Mount for the wrist-bend motor in a robot forearm. Datum: the flat cheek of the forearm, at the centre of its motor window.
- Window: 68 along the arm, 84 across. M4 threads at (±43, ±24), x along the arm.
- Motor: 60 square, hanging into the window; pilot 50, four M5 screws on a circle of 70, shaft 30 long from its flange.
- Toothed belt along x, its middle 32.75 above the cheek. The pulley reaches from 12.4 below that middle to 6.4 above it.
- The belt has no other tensioner; allow at least 1.5 each way.
- Belt pull about 35 N at rated torque.
- The motor runs warm and should lose heat to the arm.
- 150 needed yearly.

The belt's height settles the shape. With the motor's flange level with the cheek, its 30 mm shaft would end inside the pulley, whose far face is 39 up. I raise the flange by 10, and the shaft then passes right through.

That makes a saddle: an 8 mm web on two feet 10 high, 104 x 66 overall. The 62 gap between the feet clears the 60 motor, and the feet land on the cheek beyond the window. The web leaves about 2 under the pulley.

Four slots, 8.5 x 4.5, let the saddle slide 2 each way along the belt. The pilot hole is 50.2, and the motor's M5 threads are in the web. I mill it from solid 6061: one piece with broad feet carries heat into the casting better than a plate on posts.

The part in build123d (millimetres):

```python
"""J5 motor plate. A saddle whose feet lie flat on the cheek. z = 0 is the motor's flange, under the web; the cheek is at z = -10."""

import math
from collections import namedtuple
from build123d import *

CLEAR = {3: 3.4, 4: 4.5, 5: 5.5, 6: 6.6, 8: 9, 10: 11, 12: 13.5}
LEAD_IN = 0.5
FLOAT = 0.2
Motor = namedtuple("Motor", "frame length cap pilot pcd m ear shaft reach key key_top")
M200 = Motor(60, 100, 24, 50, 70, 5, 7, 14, 30, 5, 2)
TENSION = 2
WRIST_PLATE = 8
SADDLE, SADDLE_RISE, SADDLE_SCREWS = (104, 66), 10, [(x, y) for x in (-43, 43) for y in (-24, 24)]  # it holds the J5 motor over its window
UP = (Align.CENTER, Align.CENTER, Align.MIN)
RIGHT, LEFT = Plane.XY, Plane((0, 0, 0), (1, 0, 0), (0, 0, -1))
CENTRE = [(0, 0)]


def toward(r, degrees, about=(0, 0)):
    return about[0] + r * math.cos(math.radians(degrees)), about[1] + r * math.sin(math.radians(degrees))


def circle_of(pcd, n, start=0, about=(0, 0)):
    return [toward(pcd / 2, start + 360 * k / n, about) for k in range(n)]


def spots(plane, points, height=0):
    return [plane.location * Pos(x, y, height) for x, y in points]


def turned(profile):
    """A solid of revolution about z from (radius, height) corners."""
    return Solid.revolve(Face(Wire.make_polygon([(r, 0, z) for r, z in profile])), 360, Axis.Z)


def rod(plane, points, d, start, end, mode=Mode.ADD):
    with Locations(*spots(plane, points, min(start, end))):
        Cylinder(d / 2, abs(end - start), align=UP, mode=mode)


def bore(plane, points, d, start, end):
    rod(plane, points, d, start, end, Mode.SUBTRACT)


def seat(plane, points, d, mouth, floor):
    """A bore that locates, with a lead-in at its mouth."""
    with Locations(*spots(plane, points)):
        add(turned([(0, floor), (d / 2, floor), (d / 2, mouth - LEAD_IN), (d / 2 + LEAD_IN, mouth), (d / 2 + LEAD_IN, mouth + 0.5), (0, mouth + 0.5)]), mode=Mode.SUBTRACT)


def plate(w, h, thick, corner, holes=(), at=(0, 0), slots=()):
    """A flat plate with round corners; holes are (places, diameter), slots (places, length, width, direction)."""
    with BuildPart() as part:
        with BuildSketch():
            with Locations(at):
                RectangleRounded(w, h, corner)
            for places, d in holes:
                with Locations(*places):
                    Circle(d / 2, mode=Mode.SUBTRACT)
            for places, length, width, degrees in slots:
                with Locations(*places):
                    SlotOverall(length, width, rotation=degrees, mode=Mode.SUBTRACT)
        extrude(amount=thick)
    return part.part


with BuildPart() as saddle:
    add(Pos(0, 0, -SADDLE_RISE) * plate(*SADDLE, SADDLE_RISE + WRIST_PLATE, 5, slots=[(SADDLE_SCREWS, 2 * TENSION + CLEAR[4], CLEAR[4], 0)]))
    with Locations((0, 0, -SADDLE_RISE)):
        Box(M200.frame + 2, SADDLE[1], SADDLE_RISE, align=UP, mode=Mode.SUBTRACT)
    seat(LEFT, CENTRE, M200.pilot + FLOAT, 0, -WRIST_PLATE - 1)
    bore(RIGHT, circle_of(M200.pcd, 4, 45), M200.m, -1, WRIST_PLATE + 1)

result = saddle.part
```
